- Back and sides of an outdoor meter enclosure, 20,000 a year. Datum: meter's centre, on the back's outer face; mm.
- Wall screws, 6 mm: x ±115, y 190 and −215; at least 3 of air behind.
- Separate top at y 228, bottom at y −255. The top's front lip hangs 14 down, and the cover's top edge tucks 4.5 up behind it.
- Cover: 327 between its flanges, which reach back to 108 from the datum face (112 beside the side conduits); face at 125. It hangs on 5 mm pins at y 178, 115.5 out; rocked 7° at the bottom, it must drop free. The pins earth it.
- M6 screws from the front: (±84, ±62), (±97, ±14), (−135, ±57), (137, −95). The last holds a lug 16 wide that must not turn.
- Conduit: 3 in each side (hole 91, locknut 108); 3, 2 and 1½ in at the back (91, 63, 50).
- Load: 10.5 kg hung, plus a 150 N pull.
- Forms rise four sheet thicknesses at most.

One sheet of 1.52 mm galvanised steel, cut and formed on a punch-laser machine and folded to a U, gives back and sides without a seam. It is 325.4 wide, 0.8 clear of the cover on each side. Tabs at the top fold inward as weld laps for the cap.

Bosses 4.5 high, within four thicknesses, hold the back off the wall. That leaves room for the tapped collars, which rise 1.5 backwards and give each M6 screw 3 mm of thread instead of 1.5.

Each side has an open notch for the cover's pin: a short ledge, then a ramp 14° off vertical down which the pin slides once the cover is rocked. The notches stay bare of paint for earthing. Two dimples, 0.2 off the ground lug's sides, stop it turning.

Knockouts are sheared 1.2 deep. The side ones sit 57 from the back, so the 108 locknut lies between the bend and the cover's flange.

The model, in CadQuery:

```python
"""Box."""

import math
import cadquery as cq

SIDES = (-1, 1)
T, R = 1.52, 1.5  # sheet, inside bend radius
BEND = T + R
TOP = 228
BOTTOM = -255
BOX_W, BOX_D = 325.4, 122.8
LAP = 16  # flanges for spot welds
LIP = 14
RAMP = 14  # the notches fall away at this slope
PIN_Y = 178
PIN_Z = 115.5
BOSSES = [(x, y) for x in (-115, 115) for y in (-215, 190)]  # wall screws
BOSS_D, BOSS_H, BOSS_HOLE = 16, 4.5, 7
KNOCK_H, KNOCK_Y, KNOCK_Z = 1.2, -183, 57  # sheared nearly through
CONDUIT = {0.5: 22.2, 1.5: 50, 2: 63, 2.5: 76, 3: 91}
BACK_KNOCKS = [(0, KNOCK_Y, CONDUIT[3]), (-100, -155, CONDUIT[2]), (100, -155, CONDUIT[1.5])]  # x, y, d
COLLAR_H = 1.5  # tapped collars
SUPPORT_SCREWS = [(97, -14), (97, 14)]
BASE_SCREWS = [(x, y) for x in (-84, 84) for y in (-62, 62)]
NEUTRAL_X = -135
BOND_Y = 57
EARTH_AT = (137, -95)
EARTH_W = 16
EARTH_Y = 16
DIMPLE_D, DIMPLE_H = 4, 0.9  # keep the ground lug from turning
DIMPLES = [(EARTH_AT[0] + s * (EARTH_W + DIMPLE_D + 0.4) / 2, EARTH_AT[1] + EARTH_Y + 4) for s in SIDES]
BACK_SCREWS = (BASE_SCREWS + [(s * x, y) for s in SIDES for x, y in SUPPORT_SCREWS]
               + [(NEUTRAL_X, s * BOND_Y) for s in SIDES] + [EARTH_AT])


def block(width, z, radius):
    """Block from height z to the rim, its long lower edges round."""
    return (
        cq.Workplane("XY", origin=(0, BOTTOM, z))
        .box(width, top - BOTTOM, BOX_D - z, centered=(True, False, False))
        .edges("|Y and <Z")
        .fillet(radius)
    )


def emboss(part, points, d, h):
    """Press conical bosses out of the back."""
    cone = cq.Solid.makeCone(d / 2 + h, d / 2, h, cq.Vector(0, 0, 0), cq.Vector(0, 0, -1))
    hollow = cone.moved(cq.Location((0, 0, T)))
    at = cq.Workplane("XY").pushPoints(points)
    return (
        part.union(at.eachpoint(lambda loc: cone.moved(loc)))
        .cut(at.eachpoint(lambda loc: hollow.moved(loc)))
    )


def half_shear(part, plane, d, h, t=T):
    """Push a disc inwards from the outer face, which lies on the plane."""
    disc = cq.Workplane(plane).workplane(offset=t).circle(d / 2).extrude(h)
    recess = cq.Workplane(plane).circle(d / 2).extrude(h)
    return part.union(disc).cut(recess)


side, top = (BOX_W - T) / 2, TOP - T - BEND
box = block(BOX_W, 0, BEND).cut(block(BOX_W - 2 * T, T, R))

# tabs under the cap
tab = (
    cq.Workplane("XY", origin=(0, 0, 10))
    .moveTo(BOX_W / 2, top - 5)
    .lineTo(BOX_W / 2, top)
    .tangentArcPoint((BOX_W / 2 - BEND, top + BEND), relative=False)
    .lineTo(side - LAP, top + BEND)
    .lineTo(side - LAP, top + R)
    .lineTo(BOX_W / 2 - BEND, top + R)
    .tangentArcPoint((BOX_W / 2 - T, top), relative=False)
    .lineTo(BOX_W / 2 - T, top - 5)
    .close()
    .extrude(BOX_D - 26)
)
box = box.union(tab).union(tab.mirror("YZ"))

# bare notches that carry and earth the cover by its pins, and room for its top edge to rock
room = cq.Sketch().rect(2 * (LIP + 3), 8).vertices().fillet(2)
box = box.cut(cq.Workplane("YZ", origin=(-BOX_W, TOP, BOX_D)).placeSketch(room).extrude(2 * BOX_W))
# a short ledge, then the ramp down which the cover drops
notch = (
    cq.Sketch()
    .polygon([(3.5, 8), (-2.6 - 6 / math.tan(math.radians(RAMP)), 8), (-2.6, 2), (-2.6, -3.5), (3.5, -3.5), (3.5, 8)])
    .vertices("<Y")
    .fillet(1)
    .reset()
    .vertices(cq.NearestToPointSelector((-2.6, 2, 0)))
    .fillet(2)
    .reset()
)
box = box.cut(cq.Workplane("YZ", origin=(-BOX_W, PIN_Y, PIN_Z)).placeSketch(notch).extrude(2 * BOX_W))

box = emboss(box, BOSSES, BOSS_D, BOSS_H)
box = box.cut(
    cq.Workplane("XY", origin=(0, 0, -2 * BOSS_H)).pushPoints(BOSSES).circle(BOSS_HOLE / 2).extrude(4 * BOSS_H)
)

box = box.union(cq.Workplane("XY").pushPoints(BACK_SCREWS).circle((6 + T) / 2).extrude(-COLLAR_H))
box = box.cut(
    cq.Workplane("XY", origin=(0, 0, -COLLAR_H - T))
    .pushPoints(BACK_SCREWS)
    .circle(6 / 2)
    .extrude(2 * (COLLAR_H + T))
)

for x, y in DIMPLES:
    box = half_shear(box, cq.Plane((x, y, 0)), DIMPLE_D, DIMPLE_H)
for s in SIDES:
    box = half_shear(box, cq.Plane((s * BOX_W / 2, KNOCK_Y, KNOCK_Z), (0, 1, 0), (-s, 0, 0)), CONDUIT[3], KNOCK_H)
for x, y, d in BACK_KNOCKS:
    box = half_shear(box, cq.Plane((x, y, 0)), d, KNOCK_H)

result = box
```
